The lift of a small rack carrier has a central pillar, 108 mm across its foot, and four guide posts of 48 mm at ±82.5 and ±142.9 mm from the lift axis, and one part must hold all five upright and to pitch on a chassis plate with four M8 clearance holes at ±45 and ±77.9 mm. The feet have M5 threads, six on a 98 mm circle starting at 155° and four on 38 mm circles at 45°; a cable bracket needs two M5 threads at x −50, y 91 and 109; and at the bottom of its stroke the lift screw's end comes down to 3 mm above the chassis plate, with a 44 mm washer 11 mm above it. It bears 3.3 kN down and up to 170 N m at each post's foot, indoors, and 150 are made a year.

Guide shafts jam if their posts lean or stand off pitch. One plate therefore locates all five feet, and it is screwed down, never welded, so heat can't move them.

The blank is 15 mm S235, laser-cut as a 124 mm disc with four arms 64 mm wide. The five seats, 3 mm deep, are then milled in one set-up. Posts have 0.03 mm of play and the pillar 0.12.

Screws come from below. Their heads sink 6 mm, so the bed lies flat on the chassis, and 6 mm of steel is left under each seat. At a post, 170 N m shared by two M5 screws about 37 mm from the tilting edge is roughly 2.3 kN each.

A 60 mm hole in the middle lets the screw's end and its washer dip into the plate. Four M8 threads take the chassis screws.

The part in build123d (millimetres):

```python
"""Lift bed."""

import math
from build123d import *

CLEAR = {3: 3.4, 4: 4.5, 5: 5.5, 6: 6.6, 8: 9}
CAP_HEAD = {3: 5.5, 4: 7, 5: 8.5, 6: 10, 8: 13}  # ISO 4762
GUIDE_CIRCLE, GUIDE_ANGLE = 330, 60
LIFT_DRIVE_ANGLE = 155
BED_T, BED_D, BED_ARM, BED_BORE, BED_CIRCLE = 15, 124, 64, 60, 180
SEAT_DEPTH = 3
POST_PLAY = 0.03
PILLAR_PLAY = 0.12
FOOT_SUNK = 6
PILLAR_NECK = 108
PILLAR_BORE = 88
POST_D = 48
POST_BORE = 28
FLEX_R = 60
FLEX_Y = 100
GRIP = (20, 32, 14)
GRIP_PITCH = 18
GRIP_FOOT = 17
GRIP_FACES = [s * FLEX_R - GRIP[2] / 2 for s in (-1, 1)]


def polar(radius, angle, centre=(0, 0)):
    return centre[0] + radius * math.cos(math.radians(angle)), centre[1] + radius * math.sin(math.radians(angle))


def circle_of(diameter, count, start=0):
    return [polar(diameter / 2, start + k * 360 / count) for k in range(count)]


def corners(length, width, centre=(0, 0)):
    return [(centre[0] + sx * length / 2, centre[1] + sy * width / 2) for sx in (-1, 1) for sy in (-1, 1)]


def mirrored(x, y):
    return corners(2 * x, 2 * y)


GUIDES = mirrored(*polar(GUIDE_CIRCLE / 2, GUIDE_ANGLE))
BED_HOLES = mirrored(*polar(BED_CIRCLE / 2, GUIDE_ANGLE))
POST_FOOT = circle_of((POST_D + POST_BORE) / 2, 4, 45)
POST_HOLES = [(x + u, y + v) for x, y in GUIDES for u, v in POST_FOOT]
PILLAR_HOLES = circle_of((PILLAR_NECK + PILLAR_BORE) / 2, 6, LIFT_DRIVE_ANGLE)
STAND_HOLES, HANGER_HOLES = ([(x, FLEX_Y + s * GRIP_PITCH / 2) for s in (-1, 1)] for x in (GRIP_FACES[0] + GRIP_FOOT, GRIP_FACES[1] - GRIP_FOOT))


def holes(points, diameter, plane=Plane.XY, depth=None):
    with Locations([plane * Pos(*point) for point in points]):
        Hole(diameter / 2, depth)


def top(z):
    return Plane.XY.offset(z)


def under(z):
    return Plane((0, 0, z), x_dir=(1, 0, 0), z_dir=(0, 0, -1))


with BuildPart() as bed:
    with BuildSketch() as outline:
        Circle(BED_D / 2)
        for angle in (GUIDE_ANGLE, -GUIDE_ANGLE):
            SlotCenterToCenter(GUIDE_CIRCLE, BED_ARM, rotation=angle)
        fillet([v for v in outline.vertices() if math.hypot(v.X, v.Y) < BED_CIRCLE / 2 and abs(v.Y) > 1], 12)
        Circle(BED_BORE / 2, mode=Mode.SUBTRACT)
    extrude(amount=BED_T)
    holes([(0, 0)], PILLAR_NECK + PILLAR_PLAY, top(BED_T), SEAT_DEPTH)
    holes(GUIDES, POST_D + POST_PLAY, top(BED_T), SEAT_DEPTH)
    holes(PILLAR_HOLES + POST_HOLES, CLEAR[5])
    holes([(x, -y) for x, y in PILLAR_HOLES + POST_HOLES], CAP_HEAD[5] + 1.5, under(0), FOOT_SUNK)
    holes(BED_HOLES, 8)
    holes(STAND_HOLES, 5)

result = bed.part
```
